Close the underside of a servo case, 10,000 a year. Take the lower face of its metal band as z = 0, with the origin at the band's centre and x toward the motor. The band is 40.5 x 21 mm with R1.4 corners. Its open bay runs from x -18.95 to 3.4 and y -9.2 to 9.2, less the corners round the screws.

Hanging below the face are a 17 mm motor at (9.7, 0), down to z -2.1, and a circuit board with its underside at z -0.5. At the end away from the motor, a flat lead leaves at z -1.15 in a rubber grommet with a neck 5.2 wide and 2.7 high, which must be gripped.

Four pan head screws, 1.7 x 20 with heads 3 x 0.9, come from below at (±17.9, ±8.1). Their thread lies between z 12.7 and 19. The car leaves 4 mm below the face. The cover sees only screw clamp and knocks, in the dry.

The load is light and the shape is a shallow tray with bosses, so it is injection moulded in PBT-GF30, which stays stiff under the screw heads.

It is 3.3 mm deep with a 1 mm floor. That leaves 0.2 mm under the motor and 0.7 mm of the 4 mm room unused. Walls are 1.5 mm, with 1 degree of draft inside and out.

Each screw head sinks into a counterbore 3.2 mm wide and 1.1 mm deep, so it ends 0.2 mm below the surface. The head then bears on 2.2 mm of plastic, and the screw's tip reaches z 17.8, which gives 5.1 mm of thread.

Four lugs rise 0.8 mm into the band's bay, 0.2 mm clear of its side walls and of its wall at the lead's end, and locate the cover. Toward the motor the gap is 0.6 mm, and the screws in their 2 mm holes stop the cover first. The two at the lead's end run into the screw bosses.

The lead's notch is 2.3 mm high. It squeezes the 2.7 mm grommet by 15%, and so the grommet grips the wires.

The model, in CadQuery:

```python
"""Bottom cover. Its rim shows. Heights are above its underside, so the band's lower face is at z = 3.3."""

import cadquery as cq

CASE_L, CASE_W, CORNER_R = 40.5, 21, 1.4
Z_BAND = 3.3
DRAFT = 0.5
EDGE_R = 0.35
LEAD_IN = 0.3
INSIDE_R = 0.4
ROOT_R = 0.25
SCREW_X, SCREW_Y = 17.9, 8.1
SCREW_HOLE_D = 2
SCREWS = [(sx * SCREW_X, sy * SCREW_Y) for sx in (-1, 1) for sy in (-1, 1)]
LIP_CHAMFER = 0.2
BAND_WALL = 1.3
BAY_END = 3.4
BAND_FIT = 0.2
FLOOR, BASE_BOSS_R, HEAD_SINK_D, Z_SCREW = 1, 2.4, 3.2, 1.1
LUG_L, LUG_T, LUG_H, LUG_OVERLAP = 1.8, 0.9, 0.8, 0.05
GROMMET_W = 5.2
BASE_WALL = BAND_WALL + BAND_FIT


def drafted(plan, start, end, angle=DRAFT):
    """A plan drawn from one height to another, narrowing on the way by the draft angle."""
    return cq.Workplane("XY", origin=(0, 0, start)).placeSketch(plan).extrude(end - start, taper=angle)


def room(wall, boss_r, radius=INSIDE_R):
    """The inside of the case within a wall and round the four screw bosses."""
    return (
        cq.Sketch()
        .rect(CASE_L - 2 * wall, CASE_W - 2 * wall)
        .push([(x * (1 + boss_r / SCREW_X), y * (1 + boss_r / SCREW_Y)) for x, y in SCREWS])
        .rect(4 * boss_r, 4 * boss_r, mode="s")
        .reset()
        .vertices("not(<X or >X or <Y or >Y)")
        .fillet(boss_r)
        .reset()
        .vertices("<X or >X or <Y or >Y")
        .fillet(radius)
        .reset()
    )


def grommet_notch():
    plan = cq.Sketch().push([(-CASE_L / 2, 0)]).rect(2 * (BASE_WALL + LEAD_IN), GROMMET_W).reset()
    return drafted(plan, Z_BAND, FLOOR, 2 * DRAFT)


side, end = CASE_W / 2 - BASE_WALL, BASE_WALL - CASE_L / 2
plan = cq.Sketch().rect(CASE_L, CASE_W).vertices().fillet(CORNER_R).reset()
cover = drafted(plan, Z_BAND, 0, 2 * DRAFT).faces("<Z").edges().fillet(EDGE_R)
cover = (
    cover.cut(drafted(room(BASE_WALL, BASE_BOSS_R), Z_BAND, FLOOR, 2 * DRAFT))
    .faces(cq.selectors.NearestToPointSelector((0, 0, FLOOR)))
    .edges()
    .fillet(ROOT_R)
)

# Four lugs locate it in the middle case; the two at the end run into the screw bosses
side_lugs = (
    cq.Workplane("XY", origin=(0, 0, FLOOR))
    .pushPoints([(BAY_END - 2 * LEAD_IN - LUG_L / 2, s * (side - LUG_T / 2)) for s in (-1, 1)])
    .rect(LUG_L, LUG_T)
    .extrude(Z_BAND + LUG_H - FLOOR)
)
end_lugs = (
    cq.Workplane("XY", origin=(0, 0, FLOOR))
    .pushPoints([(end + LUG_T / 2, s * (SCREW_Y - BASE_BOSS_R - LUG_L / 2 + LUG_OVERLAP)) for s in (-1, 1)])
    .rect(LUG_T, LUG_L)
    .extrude(Z_BAND + LUG_H - FLOOR)
)
cover = cover.union(side_lugs).union(end_lugs).faces(">Z").edges().chamfer(LIP_CHAMFER)

# Notch for the grommet, and sunk screw holes
cover = (
    cover.cut(grommet_notch())
    .faces("<Z")
    .workplane(origin=(0, 0, 0))
    .pushPoints(SCREWS)
    .cboreHole(SCREW_HOLE_D, HEAD_SINK_D, Z_SCREW)
)

result = cover
```
